- Ties the two long sides of a floor frame together, so that the guide rails on them stay parallel.
- The sides are 40 mm high, lie on the floor and face each other 1,120 mm apart.
- A corner bracket joins each end to a side. It needs M8 fixings 25 and 60 mm from the corner, 20 mm above the floor, and their places must be adjustable while the frame is squared.
- A moving nut housing passes over the middle, 57 mm above the floor.
- Load: about 100 N along the member, as probe carriages start and stop.
- Dry laboratory, 40 a year.

The load is trivial; what counts is an exact length, square ends and fixings that can slide. Slotted 40 x 40 profile in 6063 gives all three from one saw cut at 1,120 mm. It is as high as the sides, so it lies on the floor with them and leaves 17 mm under the passing housing.

The slot's centre lies 20 mm up, where the brackets want their screws, and sliding nuts let the fitter square the frame before tightening. No hole has to be drilled.

No rail is screwed to this member, so it can be the light section with hollow corners.

The part in CadQuery (millimetres):

```python
"""Cross member, centred on the origin; the floor is at z = -20."""

import cadquery as cq


class PROFILE:  # 40 series, slot 8
    side = 40
    corner = 3
    slot = 8.2
    lip = 4.3
    room = 20.5
    room_depth = 8
    floor = 12
    depth = 12.2
    core = 6.8
    hollow = 6
    hollows = 30


class FRAME:
    width = 1200


HALF = PROFILE.side / 2
CROSS_LENGTH = FRAME.width - 2 * PROFILE.side


def mirrored(points):
    """An outline from its right half."""
    return [*points, *((-x, y) for x, y in reversed(points))]


def profile(length):
    """Slotted profile along X."""
    p = PROFILE
    section = (
        cq.Sketch()
        .rect(p.side, p.side)
        .vertices()
        .fillet(p.corner)
        .reset()
        .circle(p.core / 2, mode="s")
        .rarray(p.hollows, p.hollows, 2, 2)
        .rect(p.hollow, p.hollow, mode="s")
        .reset()
    )
    body = cq.Workplane("YZ").placeSketch(section).extrude(length / 2, both=True)

    outline = mirrored([
        (p.floor / 2, HALF - p.depth),
        (p.room / 2, HALF - p.room_depth),
        (p.room / 2, HALF - p.lip),
        (p.slot / 2, HALF - p.lip),
        (p.slot / 2, HALF),
    ])
    slot = cq.Workplane("YZ").polyline(outline).close().extrude(length / 2, both=True)
    for turn in (0, 90, 180, 270):
        body = body.cut(slot.rotate((0, 0, 0), (1, 0, 0), turn))
    return body


result = profile(CROSS_LENGTH)
```
